- Closes the top of a mobile robot's welded steel chassis and ties its walls and posts together. 200 a year.
- Datum: robot's centre, x along, y across, in mm. It rests on the walls' top edges: side walls at y ±202 to 212, cross walls at x ±274 to 280, end-bay walls at y ±124 to 130.
- The walls have 30 mm tongues on top: side walls at x -225 and 200, cross walls at y ±270, bay walls at x ±310 and ±425, 4 mm splash walls at x 96 to 100, y ±270.
- Four 40 mm square posts pass through at (±360, ±170). A stop puts 900 N sideways on them.
- Two 25 mm springs drop in at (-100, ±238).
- Scanners, 60 mm square and turned 45°, pass at (408, 258) and (-408, -258).
- The scanners' and bumpers' cables go down at (312, 165) and (-312, -165), each bunch through a snap bush for a 30 mm hole.
- An electronics tray is screwed on at (±250, ±192), a plastic cover at (0 and ±260, ±241), both with M4.
- The looms and the end bays must stay reachable from above.
- A straight driver must also reach, from above, the battery's screws at (438, ±80) and the electrical units' screws at (-415, 4), (-415, -56), (-440, 45) and (-444, -92), all on the bays' floor.
- Room: 910 x 610.

The plate mostly braces and locates, so 4 mm S235 is enough, and it still gives an M4 screw more than five threads. It is laser-cut, which makes the many openings cheap, then welded in and coated with the chassis.

The outline is 908 x 608 with 99 mm corners. A 536 x 364 opening leaves the looms free. It stops 20 mm inside the side walls, and the tray's threads sit in that strip. Two more openings uncover the end bays.

The tongues enter slots with 0.2 mm play on each side, so the plate squares the walls before welding. Each post's hole is 41 mm square and shifted by 0.5: one edge locates the post and the others clear the tube's tolerance. The springs pass 28 mm holes. Two opposite corners are cut away from x 342 and y 206 for the scanners.

CAD program (CadQuery, mm):

```python
"""Top plate."""

import math
import cadquery as cq

LENGTH, WIDTH, CORNER_R = 950, 650, 120
SEAM = 0.5
PLATE_T = 6
WALL_T = 10
TOP_T = 4
TOP_INSET = 21
WALL_Y = 212
FRAME_X = 280
BAY_Y = 130
BAY_HATCH = 385
TENON = 30
TENON_PLAY = 0.2
WALL_TENONS, FRAME_TENON, BAY_TENONS = (-225, 200), 270, (310, 425)  # a side wall fits one way round only
SPLASH_X = 96
POST = 40
POST_R = 5
POST_X = 360
POST_Y = 170
LIDAR_WAY = (312, 165)
WAY_D = 30
BATTERY_SCREWS = [(438, -80), (438, 80)]
ROCKER_Y = 228
ROCKER_T = 20
ROCKER_MID = ROCKER_Y + ROCKER_T / 2
SPRING_X = -100
SPRING_D = 25
EAR = 6
CASES = {  # length, width, height, a plug for each cable, then each copy's mount, place and turn
    "Servo drive": (140, 70, 40, ["48 V", "24 V", "torque off", "CAN in", "CAN out", "encoder", "brake", "motor"], [("lower", -180, -121, 0), ("lower", -180, 121, 0), ("deck", 420, -112, 90)]),
    "Converter": (140, 56, 36, ["24 V", "48 V"], [("lower", -180, 0, 0)]),
    "Drive bus": (147, 40, 30, ["chopper", "drive 2", "drive 1", "deck", "precharge", "plus", "return"], [("lower", -174, 57, 0)]),
    "Brake relay": (80, 36, 40, ["24 V", "control", "release", "brake 2", "brake 1"], [("lower", -211, -57, 0)]),
    "Precharge relay": (48, 36, 30, ["out", "control", "in"], [("lower", -121, -57, 0)]),
    "Contactor": (44, 40, 56, ["in", "coil", "out"], [("left wall", 215, -90, 90), ("left wall", 150, -90, -90), ("floor", -322, 90, 0), ("floor", -322, 35, 0)]),
    "Dock monitor": (48, 36, 30, ["plus", "contact", "return"], [("floor", -415, -26, 90)]),
    "Main fuse": (50, 26, 30, ["in", "out"], [("right wall", 150, 118, 0)]),
    "Distribution block": (140, 36, 40, ["precharge", "converter", "charge plus", "charge return", "drive plus", "drive return", "return", "charger", "plus"], [("right wall", 184, 62, 0)]),
    "Brake chopper": (70, 50, 36, ["resistor", "48 V"], [("floor", -335, -28, 0)]),
    "Braking resistor": (140, 50, 30, ["thermal switch", "resistor"], [("floor", -368, -92, 0)]),
    "Speaker": (60, 60, 40, ["signal"], [("floor", -404, 45, 0)]),
    "Computer": (180, 120, 55, ["24 V", "CAN out", "speaker", "Ethernet"], [("upper", 150, 100, 0)]),
    "Safety controller": (160, 90, 55, ["brake relay", "torque off 1", "torque off 2", "charge", "speed 1", "speed 2", "precharge", "contactor 1", "contactor 2", "release",
                                        "resistor", "dock", "contactor 4", "contactor 3", "lidar 2", "bumper 2", "bumper 1", "lidar 1", "Ethernet", "24 V"], [("upper", -160, 100, 0)]),
    "Supply distributor": (118, 36, 30, ["in", "brake relay", "drive 1", "drive 2", "IO board", "switch", "computer", "safety", "drive 3"], [("upper", -10, 108, 90)]),
    "Ethernet switch": (100, 66, 30, ["24 V", "radio", "safety", "computer", "lidar 2", "lidar 1"], [("upper", 190, -100, 0)]),
    "Radio": (80, 56, 24, ["Ethernet"], [("upper", 60, -85, 0)]),
    "Deck connector": (72, 36, 24, ["wake out", "wake in", "48 V in", "48 V out"], [("upper", -40, -170, 0)]),
}
BOTH = (1, -1)  # far end then near end; left side then right side
CORNERS = [(1, 1), (-1, 1), (-1, -1), (1, -1)]


def four(x, y, about=(0, 0)):
    return [(about[0] + sx * x, about[1] + sy * y) for sx, sy in CORNERS]


def opposite(spots):
    return [(s * x, s * y) for s in BOTH for x, y in spots]


def polar(r, degrees):
    return r * math.cos(math.radians(degrees)), r * math.sin(math.radians(degrees))


def bolt_circle(d, count, start=0.0):
    return [polar(d / 2, start + 360 * k / count) for k in range(count)]


def case_screws(where):
    return [(x + u, y + v) for length, _, _, _, places in CASES.values() for mount, x, y, turn in places if mount == where for u, v in bolt_circle(length + 2 * EAR, 2, turn)]


SHOULDER_SCREWS = opposite([(x, 241) for x in (-260, 0, 260)])
UPPER_TRAY_SCREWS = four(250, 192)


def area(x0, x1, y0, y1, r):
    return (
        cq.Workplane("XY")
        .center((x0 + x1) / 2, (y0 + y1) / 2)
        .rect(abs(x1 - x0), abs(y1 - y0))
        .extrude(TOP_T)
        .edges("|Z")
        .fillet(r)
    )


def footprint(inset):
    x, y = LENGTH / 2 - inset, WIDTH / 2 - inset
    return area(-x, x, -y, y, CORNER_R - inset)


plate = cq.Workplane("XY").add(footprint(TOP_INSET).val())
plate = plate.cut(area(12 - FRAME_X, FRAME_X - 12, -182, 182, 6))
for s in BOTH:
    plate = plate.cut(area(s * (FRAME_X + 7), s * BAY_HATCH, -115, 115, 12))  # over the end bay
    plate = plate.cut(area(s * 342, s * LENGTH, s * 206, s * WIDTH, 14))  # round the lidar
for x, y in four(POST_X, POST_Y, (SEAM, 0)):  # one edge locates each post, the others clear the tube's tolerance
    half = POST / 2 + SEAM
    plate = plate.cut(area(x - half, x + half, y - half, y + half, POST_R))

plate = (
    plate
    .pushPoints(opposite([LIDAR_WAY]))
    .circle(WAY_D / 2)
    .cutBlind(TOP_T)
    # the rockers' springs drop in here
    .pushPoints([(SPRING_X, s * ROCKER_MID) for s in BOTH])
    .circle((SPRING_D + 3) / 2)
    .cutBlind(TOP_T)
    # ways for a straight driver
    .pushPoints([(x, y) for x, y in case_screws("floor") + BATTERY_SCREWS if abs(x) > BAY_HATCH])
    .circle(10 / 2)
    .cutBlind(TOP_T)
)

# wall mortises
play = 2 * TENON_PLAY
plate = (
    plate
    .pushPoints([(x, s * (WALL_Y - WALL_T / 2)) for x in WALL_TENONS for s in BOTH])
    .rect(TENON + play, WALL_T + play)
    .cutBlind(TOP_T)
    .pushPoints(four(FRAME_X - PLATE_T / 2, FRAME_TENON))
    .rect(PLATE_T + play, TENON + play)
    .cutBlind(TOP_T)
    .pushPoints([(SPLASH_X + TOP_T / 2, s * FRAME_TENON) for s in BOTH])
    .rect(TOP_T + play, TENON + play)
    .cutBlind(TOP_T)
    .pushPoints([spot for x in BAY_TENONS for spot in four(x, BAY_Y - PLATE_T / 2)])
    .rect(TENON + play, PLATE_T + play)
    .cutBlind(TOP_T)
)

plate = plate.pushPoints(SHOULDER_SCREWS + UPPER_TRAY_SCREWS).circle(4 / 2).cutBlind(TOP_T)

result = plate
```
